Design the left tail flap of a swimming robot, ten a year. It swings ±45° and needs at least 45 cm² of surface. Datum: the hinge axis and the robot's middle plane, x outboard.

It hangs on a fixed knuckle, 13 mm across, that fills x 44.9 to 56.0 with its bushes. The pin is pressed in from outboard; its journal is 4.9 mm, its head 5 mm and its tip 4 mm. A servo horn at x 37.3 to 39.5 drives it with a round 5 mm tip, 13 mm aft of the axis, and may lie 0.6 mm off line. The horn's screw head stands 1.4 mm proud at the axis. Servo and mounts reach 13.4 mm aft. A mirrored flap lies beyond the middle plane.

A hand may press down with 30 N at x 88, 12 mm aft. It works in fresh water and must trap almost no air. The robot's length allows 80 mm aft of the axis.

A solid flap would be heavy and a sealed one would float, so this one is hollow and floods. PA12 powder printing makes it in one piece, with 1.1 mm skins and 3 mm struts between them; the pin's holes are then reamed.

The section is thickest inboard, 20 mm, so the roof rises to the inner end, which is left wholly open for the air. A slot in the underside lets water in near the far end. A rim at least 2 mm wide joins the skins round the outer corner, where fingers pinch.

With the horn holding against it with 28 N, the 30 N loads each ear with about (30 × 44.9 + 28 × 4.7) / 15.5 = 95 N. On the inner ear's 4 mm hole, 3 mm deep, that is 8 MPa, and the nose behind both is solid. The ears leave 0.3 mm at each side of the bushes.

The horn's tip runs in a 5.3 mm slot with a flared mouth, so the servo turns the flap but carries none of its bending. The inner ear is hollowed 1.5 mm for the screw head.

The model, in FreeCAD:

```python
"""Left flap. Built about its hinge with X outboard, then mirrored: in the result, outboard is -X."""

import math
import FreeCAD as App
import Part
from FreeCAD import Vector

FLAP_Y = 80
RING_FITTED = 0.8
MICRO = (31, 15.2, 29.5)
MICRO_BOSS = (11, 1.5)
MICRO_X = 2.5
HORN_HUB_L = 5.2
HORN_TIP_D = 5
HORN_L = 13
HORN_X = MICRO_X + MICRO[2] + MICRO_BOSS[1] + RING_FITTED + HORN_HUB_L  # its outer face
HORN_FLOAT, SLOT_W, SLOT_MOUTH, JAW_T, HORN_SCREW_ROOM = 0.6, 5.3, (2, 1), 3.3, (6.4, 1.5)  # the servo may lie 0.6 off the hinge line
EAR_R, EAR_T, EAR_ROOT_Y, FORK_L = 6.5, 4.5, 57, 12
BUSH_BORE = 5
BUSH_FLANGE = (9, 0.8)
END_PLAY = 0.3
EAR_X = HORN_X + HORN_FLOAT  # the fork's inner face
KNUCKLE_X, KNUCKLE_W = EAR_X + EAR_T + END_PLAY + BUSH_FLANGE[1], 9.5
KNUCKLE_OUT_X = KNUCKLE_X + KNUCKLE_W
FORK_OUT_X = KNUCKLE_OUT_X + BUSH_FLANGE[1] + END_PLAY + EAR_T
PIN_TIP_D = 4
FLAP_ROWS = [(2, 63, -3, 10), (20, 63, -3, 9.8), (36, 63, -3, 9.2), (52, 64, -1, 8), (68, 67, 6, 6.3), (80, 70, 16, 4.7), (90, 74, 28, 3), (98, 77, 42, 1.5)]
FLAP_X0, FLAP_X1, FLAP_ROUND_X, FLAP_CHORD, FLAP_EDGE, FLAP_NOSE = 3.5, 96.5, 42, 77, 2.2, 6
FLAP_WALL, FLAP_HOLLOW_X, FLAP_HOLLOW_CHORD = 1.1, 87, 0.9
FLAP_RIM = 2  # the least wall that joins its skins along the round corner
FLAP_STRUTS, FLAP_STRUT_D = [(x, y) for x in (7, 30, 53) for y in (24, 42)], 3  # between its skins
FLAP_FLOOD_AT, FLAP_FLOOD = (76, 47), (16, 5)  # a slot in the underside lets the water in at the far end


def even(flat, count=36):
    """Rows at even steps, on curves that pass through the given ones and never overshoot them."""
    steps = [math.hypot(b[0] - a[0], max(abs(v - u) for u, v in zip(a[1:5], b[1:5]))) for a, b in zip(flat, flat[1:])]
    rates = [[(v - u) / h for u, v in zip(a, b)] for a, b, h in zip(flat, flat[1:], steps)]
    slopes = [rates[0], *([2 * p * q / (p + q) if p * q > 0 else 0 for p, q in zip(a, b)] for a, b in zip(rates, rates[1:])), rates[-1]]
    out = []
    for i in range(count):
        s, k = i * sum(steps) / (count - 1), 0
        while k < len(steps) - 1 and s > steps[k]:
            s, k = s - steps[k], k + 1
        t, h = s / steps[k], steps[k]
        out.append([(1 + 2 * t) * (1 - t) ** 2 * a + t * (1 - t) ** 2 * h * p + t * t * (3 - 2 * t) * b + t * t * (t - 1) * h * q
                    for a, b, p, q in zip(flat[k], flat[k + 1], slopes[k], slopes[k + 1])])
    return out


def aerofoil(x, lead, trail, half, wall=0):
    """A flap's section at x about its hinge: a blunt nose, then a convex taper to a thin edge. With wall, the room inside it."""
    nose, reach = min(FLAP_NOSE, half), FLAP_HOLLOW_CHORD if wall else 1
    upper = [(lead - nose + (nose - wall) * math.cos(a), (half - wall) * math.sin(a)) for a in (0, math.pi / 6, math.pi / 3, math.pi / 2)]
    upper += [(lead - nose - (lead - nose - trail) * f * reach, FLAP_EDGE / 2 - wall + (half - FLAP_EDGE / 2) * (1 - (f * reach) ** 1.7)) for f in (0.12, 0.3, 0.52, 0.76, 1)]
    points = [Vector(x, y - FLAP_Y, z) for y, z in upper[:0:-1] + [(y, -z) for y, z in upper]]
    run = [-19, -15, -11, -7.4, -4.6, -2.7, -1.7, -0.85]
    curve = Part.BSplineCurve()
    curve.interpolate(Points=points, Parameters=[float(r) for r in [*run, 0, *(-r for r in run[::-1])]])
    return Part.Wire([curve.toShape(), Part.makeLine(points[-1], points[0])])


def slab(x, y, z):
    """A box between these pairs of limits."""
    return Part.makeBox(x[1] - x[0], y[1] - y[0], z[1] - z[0], Vector(x[0], y[0], z[0]))


def flap_plan(height, inset=0):
    """A flap from above, about its hinge, with the round corner drawn in by inset, and this height each way."""
    top = FLAP_CHORD + 1 - FLAP_Y
    aft = Vector(FLAP_ROUND_X, inset - FLAP_Y, 0)
    tip = Vector(FLAP_X1 - inset, top, 0)
    corner = Part.ArcOfEllipse(Part.Ellipse(aft, tip, Vector(FLAP_ROUND_X, top, 0)), 0, math.pi / 2)
    sides = Part.makePolygon([tip, Vector(FLAP_X0, top, 0), Vector(FLAP_X0, inset - FLAP_Y, 0), aft])
    face = Part.Face(Part.Wire([corner.toShape(), *sides.Edges]))
    return face.extrude(Vector(0, 0, height)).fuse(face.extrude(Vector(0, 0, -height))).removeSplitter()


rows, root, (flare_l, flare) = even(FLAP_ROWS, 20), FLAP_Y - EAR_ROOT_Y, SLOT_MOUTH
outboard = Vector(1, 0, 0)

# the round corner's rim, the solid nose behind the fork, and the struts
framing = [flap_plan(12, -FLAP_RIM).cut(flap_plan(12, FLAP_RIM)),
           slab((EAR_X - JAW_T, FORK_OUT_X), (-root, 0), (-12, 12))]
framing += [Part.makeCylinder(FLAP_STRUT_D / 2, 24, Vector(x, y - FLAP_Y, -12)) for x, y in FLAP_STRUTS]

flap = Part.makeLoft([aerofoil(*row) for row in rows], True, False, False, 8)
flap = flap.common(flap_plan(15))
hollow = Part.makeLoft([aerofoil(*row, FLAP_WALL) for row in rows if row[0] < FLAP_HOLLOW_X], True, False, False, 8)
flap = flap.cut(hollow.cut(framing))

x, y = FLAP_FLOOD_AT[0], FLAP_FLOOD_AT[1] - FLAP_Y
r, h = FLAP_FLOOD[1] / 2, (FLAP_FLOOD[0] - FLAP_FLOOD[1]) / 2
flood = Part.Wire([
    Part.Arc(Vector(x + r, y + h, 0), Vector(x, y + h + r, 0), Vector(x - r, y + h, 0)).toShape(),
    Part.makeLine(Vector(x - r, y + h, 0), Vector(x - r, y - h, 0)),
    Part.Arc(Vector(x - r, y - h, 0), Vector(x, y - h - r, 0), Vector(x + r, y - h, 0)).toShape(),
    Part.makeLine(Vector(x + r, y - h, 0), Vector(x + r, y + h, 0)),
])
flap = flap.cut(Part.Face(flood).extrude(Vector(0, 0, -12)))

# The fork
fork = Part.makeCylinder(EAR_R, FORK_OUT_X - EAR_X, Vector(EAR_X, 0, 0), outboard)
fork = fork.fuse(slab((EAR_X, FORK_OUT_X), (1 - root, 0), (-EAR_R, EAR_R))).removeSplitter()
flap = flap.fuse(fork)
flap = flap.cut(slab((EAR_X + EAR_T, FORK_OUT_X - EAR_T), (-FORK_L, 2 * EAR_R), (-12, 12)))
flap = flap.cut(Part.makeCylinder(PIN_TIP_D / 2, FORK_OUT_X - EAR_X, Vector(EAR_X, 0, 0), outboard))
flap = flap.cut(Part.makeCylinder(BUSH_BORE / 2, EAR_T + 1, Vector(FORK_OUT_X - EAR_T - 1, 0, 0), outboard))
flap = flap.cut(Part.makeCylinder(HORN_SCREW_ROOM[0] / 2, HORN_SCREW_ROOM[1], Vector(EAR_X, 0, 0), outboard))

# The jaws either side of the horn's tip
jaws = slab((EAR_X - JAW_T, EAR_X), (1 - root, flare_l - HORN_L), (-EAR_R, EAR_R))
edge = [(HORN_L - flare_l, -SLOT_W / 2 - flare), (HORN_L, -SLOT_W / 2), (HORN_L + HORN_TIP_D / 2 + 2 * HORN_FLOAT, -SLOT_W / 2)]
points = [Vector(EAR_X, -r, w) for r, w in edge + [(r, -w) for r, w in edge[::-1]]]
slot = Part.Face(Part.makePolygon(points + points[:1])).extrude(Vector(-JAW_T, 0, 0))
flap = flap.fuse(jaws.cut(slot)).removeSplitter()

result = flap.mirror(Vector(0, 0, 0), Vector(1, 0, 0))
Part.show(result)
```
